A driverless carrier runs on two driven wheels. This part joins the tread to the gearbox's turning drum.

- Tread: polyurethane moulded onto the part's outside, 7.5 mm thick, making a wheel 200 mm in diameter and 50 mm wide.
- Drum: a 110 mm spigot, and a flange 150 mm in diameter whose outer face lies 9.5 mm outboard of the wheel's inner face. The flange has six M8 threads, 12 mm deep, on a 132 mm circle. The spigot ends 44.5 mm outboard of the wheel's inner face.
- Load: 3 kN radial, and 130 N m peak torque.
- Screws go in from the outboard side, and nothing may stand beyond the wheel's width.
- Dry indoor floors with 2 mm joints.
- 400 a year.

The tread fixes the outside at 185 × 50 mm, and the drum fixes a 110 mm bore. With the middle open, continuously cast iron tube needs no pattern and spares the bore's metal, though the recesses still turn about 45% of the tube into chips. Turning makes every face that matters in line with the bore.

A 20 mm web starts 9.5 mm in, where the drum's flange ends. Recesses of 169 mm on both sides clear the flange and sink the screw heads, and leave a rim 8 mm thick. The rim overhangs the web by 20.5 mm outboard. If that part takes its share of 3 kN, about 1.2 kN at 10 mm, over only 60 mm of rim, the stress is 19 MPa.

Six 9 mm holes match the flange. At 130 N m each screw position carries 130 / 0.066 / 6 = 330 N, which friction between the clamped faces of web and flange holds. The bore's edges have 0.5 mm chamfers, so the core starts easily on the spigot.

CAD program (FreeCAD, mm):

```python
"""Wheel core."""

from math import cos, radians, sin

import FreeCAD as App
import Part
from FreeCAD import Vector

WEB_T = 8
WEB_X = 226
BUSH_WALL = 1.5
SHIM_T = 1
ARM_GAP = SHIM_T + BUSH_WALL
ROCKER_X = WEB_X + WEB_T + ARM_GAP
WHEEL_W = 50
TRACK = 590
CORE_D = 185
CORE_RECESS = 169
CORE_WEB = 20
DRUM_D = 110
DRUM_FLANGE = (150, 12)
DRUM_Z = 31
DRUM_PCD = 132
WHEEL_SCREWS = 6
WHEEL_START = TRACK / 2 - WHEEL_W / 2 - ROCKER_X
CORE_STEP = DRUM_Z + DRUM_FLANGE[1] - WHEEL_START
CLEAR = {3: 3.4, 4: 4.5, 5: 5.5, 6: 6.6, 8: 9, 10: 11}
LEAD_IN = 0.5


def polar(radius, angle, centre=(0, 0)):
    return centre[0] + radius * cos(radians(angle)), centre[1] + radius * sin(radians(angle))


def ring(circle, count, start=0, centre=(0, 0)):
    """Evenly spaced points on a bolt circle."""
    return [polar(circle / 2, start + 360 * k / count, centre) for k in range(count)]


core = Part.makeCylinder(CORE_D / 2, WHEEL_W)
core = core.cut(Part.makeCylinder(CORE_RECESS / 2, CORE_STEP))
core = core.cut(Part.makeCylinder(CORE_RECESS / 2, WHEEL_W - CORE_STEP - CORE_WEB,
                                  Vector(0, 0, CORE_STEP + CORE_WEB)))
core = core.cut(Part.makeCylinder(DRUM_D / 2, WHEEL_W))

bore_edges = [e for e in core.Edges
              if isinstance(e.Curve, Part.Circle) and abs(e.Curve.Radius - DRUM_D / 2) < 1e-4]
core = core.makeChamfer(LEAD_IN, bore_edges)

screws = [Part.makeCylinder(CLEAR[8] / 2, WHEEL_W, Vector(x, y, 0))
          for x, y in ring(DRUM_PCD, WHEEL_SCREWS)]
core = core.cut(screws)

result = core
Part.show(result)
```
